- Spacer between the inner rings of two needle bearings on a rotor blade's spindle. It keeps them apart and passes on the force that presses the first ring home.
- Datum: mast axis, measured outward along the spindle.
- Spindle: 40 mm diameter up to 90, tapering to 30 mm at 118.
- Inboard ring: 40 mm bore, 44.8 mm outside, ends at 89.
- Outboard ring: 30 mm bore, 34.8 mm outside, starts at 122.
- Around it, a blade grip with a 48 mm bore, closing to 45 mm from 119 to 122, turns to and fro.
- Pressing force: about 2 kN. Packed in grease.
- 12 a year.

A straight tube can't do this: with a bore that clears the 40 mm spindle, it would pass right over the 34.8 mm outboard ring. So the sleeve follows the taper. It is 33 mm long and bored 40.3 mm at one end and 30.3 mm at the other, about 0.15 mm clear of the spindle at the ends and a little more along the taper.

The wall is 2.1 mm at both ends. That puts the ends at 44.5 and 34.5 mm outside, just within the rings' faces, and 1.75 mm clear of the grip's 48 mm bore. The small end has 214 mm² of section, so 2 kN gives 9 MPa. Plain C45 is ample and needs no hardening, since nothing runs on it.

It is turned from bar, parted off and faced. The length matters most, as it sets where the bearings sit.

CAD program (CadQuery, mm):

```python
"""Spindle sleeve."""

import cadquery as cq

GRIP_BEARINGS = ((40, 55, 20), (30, 45, 20))
GRIP_BEARINGS_X = (69, 122)
SPINDLE_TAPER = (90, 118)

(root, tip), (x0, x1) = (bore / 2 + 0.15 for bore, _, _ in GRIP_BEARINGS), SPINDLE_TAPER
start, end = GRIP_BEARINGS_X[0] + GRIP_BEARINGS[0][2], GRIP_BEARINGS_X[1]

result = (
    cq.Workplane("XZ")
    .polyline([
        (root, start),
        (root + 2.1, start),
        (root + 2.1, x0 + 14),
        (tip + 2.1, end),
        (tip, end),
        (tip, x1 + 1),
        (root, x0 + 1),
    ])
    .close()
    .revolve(360, (0, 0), (0, 1))
)
```
